A wooden cradle carries a 2.5 m towing model; cradle and model together weigh about 100 kg. Its two ends must be tied together on each side, low down and higher up, so that it does not rack when pushed along the floor. That takes four equal ties a year.

Each tie joins two softwood posts, 45 mm wide along the cradle and 36 mm thick, whose centres stand 1,140 mm apart. End boards cover the posts' far faces, so the tie may not reach past them. The posts have housings 70.2 mm high and 10 mm deep in their outer faces, with pilot holes for 4 mm wood screws, 8 mm either side of the post's centre and 18 mm above and below the tie's middle, on a diagonal that rises to the right as seen from outside. The workshop floor is often wet.

A straight tie under light load is a job for planed pine, sawn to length, drilled and painted against the wet floor. The length is 1,140 + 45 = 1,185 mm, which ends flush with the posts' far faces and clears the end boards.

The section is 70 × 18 mm. In height it fits the housing with 0.2 mm to spare, so when the cradle is pushed, the shoulders of the housing resist racking and the screws mainly hold the joint shut. Paint can use up that 0.2 mm, and so can damp: across the grain, 70 mm of pine swells by nearly 0.2 mm for each 1% of moisture. Each tie is therefore tried in its housings bare, and its edges are planed where needed to leave room for the paint. In thickness, 10 mm sits in the post and 8 mm stands proud.

Each end has two 4.2 mm holes countersunk to 8 mm. They lie on the posts' diagonal, so the two screws do not enter the same line of grain and are less likely to split the wood. The pattern is the same when the piece is turned end for end.

The part in CadQuery (millimetres):

```python
"""Slat, lying on its inner face: x runs along the cradle, y is upright in use, and z points outward."""

import cadquery as cq

CRADLE_X = (500, 1715)
PLY = 15
POST_L = 45
SLAT_W = 70
SLAT_T = 18
SLAT_SCREWS = [(-8, -18), (8, 18)]
WOOD_HOLE = 4.2
WOOD_HEAD = 8
SLAT_L = CRADLE_X[1] - CRADLE_X[0] - 2 * PLY
SLAT_HOLES = [(s * (SLAT_L - POST_L) / 2 + x, y) for s in (1, -1) for x, y in SLAT_SCREWS]

slat = (
    cq.Workplane("XY")
    .box(SLAT_L, SLAT_W, SLAT_T, centered=(True, True, False))
    .copyWorkplane(cq.Workplane("XY", origin=(0, 0, SLAT_T)))
    .pushPoints(SLAT_HOLES)
    .cskHole(WOOD_HOLE, WOOD_HEAD, 90)
)

result = slat
```
